- One per robot, 40 a year: the cross piece by which a forearm hangs on its elbow pin.
- The pin is 20 mm, with a flat at mid-length. It must turn with the forearm, as it drives an angle sensor at one end.
- The pin runs in two eyes whose inner faces are 260 mm apart. Each has a bush flange 2 mm thick on that face.
- The forearm's 60 mm square tube is welded on top at the middle; its underside is 20 mm above the pin's axis.
- A 4 mm shelf for a lamp and a junction box, about 1 kg in all, lies level with the tube's underside. It is held by two M5 screws, 48 and 63 mm to the right of the middle.
- Each eye pushes on the pin with up to 3.2 kN, about 140 mm from the middle.
- Used outdoors.

The bar spreads the tube's load out to two eyes, so it bends like a beam: at the tube's edge 3.2 kN × 0.11 m = 352 N·m. A 40 mm square bar of 6061-T6 with a 20 mm bore has 10.3 cm³, which gives 34 MPa. That is safe beside a weld. The 40 mm height also puts its top exactly at the tube's underside.

It is 255.4 mm long. Between the two bush flanges there are 256 mm, so 0.3 mm is left at each end.

The bore is drilled and reamed from both ends after welding, since the weld would bend a finished one. An M8 thread from below, at the middle, takes a set screw onto the pin's flat; this makes the pin turn with the forearm.

Two M5 threads in the top hold the shelf. They go down into the bore, so the screws must reach no deeper than the 10 mm wall.

CAD program (CadQuery, mm):

```python
"""Elbow bar. The elbow pin is locked in it by a set screw, so that it turns the angle sensor.
The origin is the middle of the pin's axis; y points up, and z along the bar to the right."""

import cadquery as cq

PIVOT_D = 20
BUSH_FLANGE = 2
PIVOT_PLAY = 0.3
BAR = 40
CHORD_W = 30
CHORD_Z = 145
FRAME_IN = CHORD_Z - CHORD_W / 2
ELBOW_HALF = FRAME_IN - BUSH_FLANGE - PIVOT_PLAY
SHELF_SCREWS = [(0, 48), (0, 63)]

shelf_holes = (
    cq.Workplane("XZ", origin=(0, BAR / 2, 0))
    .pushPoints(SHELF_SCREWS)
    .circle(5 / 2)
    .extrude(BAR / 2)
)
set_screw_hole = cq.Workplane("XZ").circle(8 / 2).extrude(BAR / 2)

bar = (
    cq.Workplane("XY")
    .box(BAR, BAR, 2 * ELBOW_HALF)
    .faces(">Z")
    .workplane()
    .hole(PIVOT_D)
    .cut(shelf_holes)
    .cut(set_screw_hole)
)

result = bar
```
